A household carrier rolls on four small swivel casters. This part is the core of a caster's wheel, between the axle and a soft tyre.

- Axle: fixed steel pin, 3 mm in diameter. The wheel turns on it without grease.
- Fork: 14.7 mm between its cheeks at axle height.
- Tyre: TPU, 32 mm outside diameter and 12.6 mm wide, moulded straight onto this part. It must stay on under side loads when the caster swivels.
- Load: up to 54 N on one wheel. Speed: 0.3 m/s, about 180 rpm.
- Hair and grit from the floor should find no open pockets in the sides.
- 120,000 a year.

The wheel runs dry on steel, so I mould it in acetal, which slides well without a bush. Over the 3 × 14 mm bore, 54 N gives a mean pressure of 1.3 MPa, but only once the bore has worn in. Its draft leaves a waist, so a new wheel bears on a few millimetres in the middle: on 3 mm, the pressure is 6 MPa. That is far below acetal's strength, but the waist wears first. After 0.07 mm of wear the whole length bears, and the wheel can spare that much.

TPU doesn't bond to acetal, so the tyre has to be locked by shape. Two ring grooves, 8.3 mm deep, lie between a middle web and two outer discs 25 mm across. The tyre fills them and can't roll off sideways.

Grooves like these can't be drawn along the axle. The mould therefore parts through the axis, and two slides core the bore. They meet in the middle, where the bore is 3.12 mm; it widens to 3.26 mm at the ends for draft.

The sides are closed discs, so hair finds no spokes. They fall back from 14 mm width at the centre to 12.8 mm at the rim, so only the small centre can rub on the fork.

The part in build123d (millimetres):

```python
"""Caster hub. Closed faces on both sides; the tyre keys into two grooves between them."""

import math
from build123d import *

BEARING = (5, 11, 5)
ADD = Mode.ADD
TOOL = Mode.PRIVATE
FRONT = Plane.XZ


def radial(bearing):
    """An upright sketch plane whose features run outward at that angle, in degrees from -y toward +x."""
    return FRONT.rotated((0, 0, bearing))


def face_of(edges):
    face = Face(Wire(edges))
    return face if face.normal_at().Z > 0 else -face


def figure(*corners):
    """A closed sketch through corners (x, y) or (x, y, fillet radius)."""
    if sum(a[0] * b[1] - a[1] * b[0] for a, b in zip(corners, corners[1:] + corners[:1])) < 0:
        corners = corners[::-1]
    points, runs = [Vector(c[0], c[1]) for c in corners], []
    for k, (point, corner) in enumerate(zip(points, corners)):
        back, on = (points[k - 1] - point).normalized(), (points[(k + 1) % len(points)] - point).normalized()
        radius, half = (*corner, 0)[2], math.radians(back.get_angle(on)) / 2
        reach, rise = radius / math.tan(half), radius / math.sin(half) - radius
        runs.append([point + back * reach, point + (back + on).normalized() * rise, point + on * reach] if radius else [point])
    edges = []
    for run, following in zip(runs, runs[1:] + runs[:1]):
        edges += [Edge.make_three_point_arc(*run)] if len(run) > 1 else []
        edges += [Edge.make_line(run[-1], following[0])] if (run[-1] - following[0]).length > 1e-6 else []
    return face_of(edges)


def feature(solids, mode, on):
    placed = [solid.moved(on.location) for solid in solids]
    if mode != TOOL:
        add(placed, mode=mode)
    return placed[0] if len(placed) == 1 else placed


def turn(profile, places=((0, 0),), arc=(90, 450), mode=ADD, on=Plane.XY):
    """Revolves a profile of corners (radius, z) about each place, between two angles in degrees from -y toward +x."""
    solid = revolve(figure(*profile).moved(radial(arc[0] - 90).location), Axis.Z, arc[1] - arc[0], mode=TOOL).solid()
    return feature([solid.moved(Pos(*place)) for place in places], mode, on)


STEM = dict(d=BEARING[0], span=22, play=0.1, clip=(4, 9, 0.7))
CASTER = dict(radius=16, width=14, trail=9, cheek=4.3, top=40, neck=11, nose=7.5, stem=STEM)
CASTER_HUB_R = 12.5
CASTER_AXLE = 3

half = CASTER["width"] / 2
upper = [(CASTER_AXLE / 2 + 0.06, 0), (CASTER_AXLE / 2 + 0.13, half), (4, half), (CASTER_HUB_R, half - 0.6), (CASTER_HUB_R, half - 2.4), (4.2, half - 3), (4.2, 1.5), (CASTER_HUB_R - 0.5, 1.1)]
with BuildPart() as hub:
    turn([*upper, *((r, -z) for r, z in upper[:0:-1])])

result = hub.part
```
